- Job: keep a double-row ball bearing in its pocket against thrust from a worm shaft.
- The bearing's outer ring is 30 mm across and stands level with the pocket's face or up to 0.05 mm proud. The part must nip it.
- The pocket's block has M4 threads 19 mm each side of the shaft's axis. The screws are 12 mm long and need 7 mm of thread.
- The block is 45 mm wide, and round below the axis with a radius of 18.5 mm.
- A 15 mm collar turns with the shaft right through this part. It and the bearing's inner ring, 17.5 mm, must stay free.
- A lid lies 20.46 mm above the axis.
- Thrust: 470 N at rated load, 1,960 N at a stall.
- It runs in grease. 200 are needed a year.

The plate must touch only the bearing's outer ring, so its hole is 24 mm. That clears the collar and the inner ring, and leaves 3 mm of face on the outer one.

Thickness is a trade with the screws. At 4 mm, 8 mm of each screw would be left for the thread. As a beam held only at the screws, such a plate would see 235 N x 10.4 mm over a section of 12 x 4 mm at rated load, which is 76 MPa. At a stall the same sum gives about 320 MPa, over the 275 or so at which 6061-T6 yields. The screws' clamping relieves that by an amount I can't work out simply, so I don't count on it: 4 mm is too thin for a stall, and the plate is 5 mm thick. Then 980 N x 10.4 mm over a section of 12 x 5 mm is 204 MPa, and the screws keep just the 7 mm of thread they need.

The outline follows the block, and the top edge stops 17.5 mm above the axis, 3 mm under the lid. It is milled from plate, with two 4.3 mm holes.

The model, in CadQuery:

```python
"""Thrust cap."""

from math import acos, atan2, cos, hypot, sin
import cadquery as cq

SUPPORT_W = 45
THRUST_R = 18.5
THRUST_CLEAR = 24
THRUST_CAP_T = 5  # at 4 it could yield at a stall; over 5 it would leave the screws too little thread
THRUST_CAP_SCREWS = [(-19, 0), (19, 0)]


def support_outline(r, knee, top):
    """A block that tapers from the height knee to the round about the worm shaft."""
    x = SUPPORT_W / 2
    angle = atan2(knee, x) - acos(r / hypot(x, knee))
    u, v = r * cos(angle), r * sin(angle)
    return (
        cq.Workplane("XY")
        .moveTo(u, v)
        .lineTo(x, knee)
        .lineTo(x, top)
        .lineTo(-x, top)
        .lineTo(-x, knee)
        .lineTo(-u, v)
        .threePointArc((0, -r), (u, v))
        .close()
    )


THRUST_SHAPE = (THRUST_R, -4.5)
THRUST_CAP_SHAPE = (*THRUST_SHAPE, THRUST_R - 1)

result = (
    support_outline(*THRUST_CAP_SHAPE)
    .extrude(THRUST_CAP_T)
    .faces(">Z")
    .workplane(origin=(0, 0, 0))
    .hole(THRUST_CLEAR)
    .faces(">Z")
    .workplane(origin=(0, 0, 0))
    .pushPoints(THRUST_CAP_SCREWS)
    .hole(4.3)
)
```
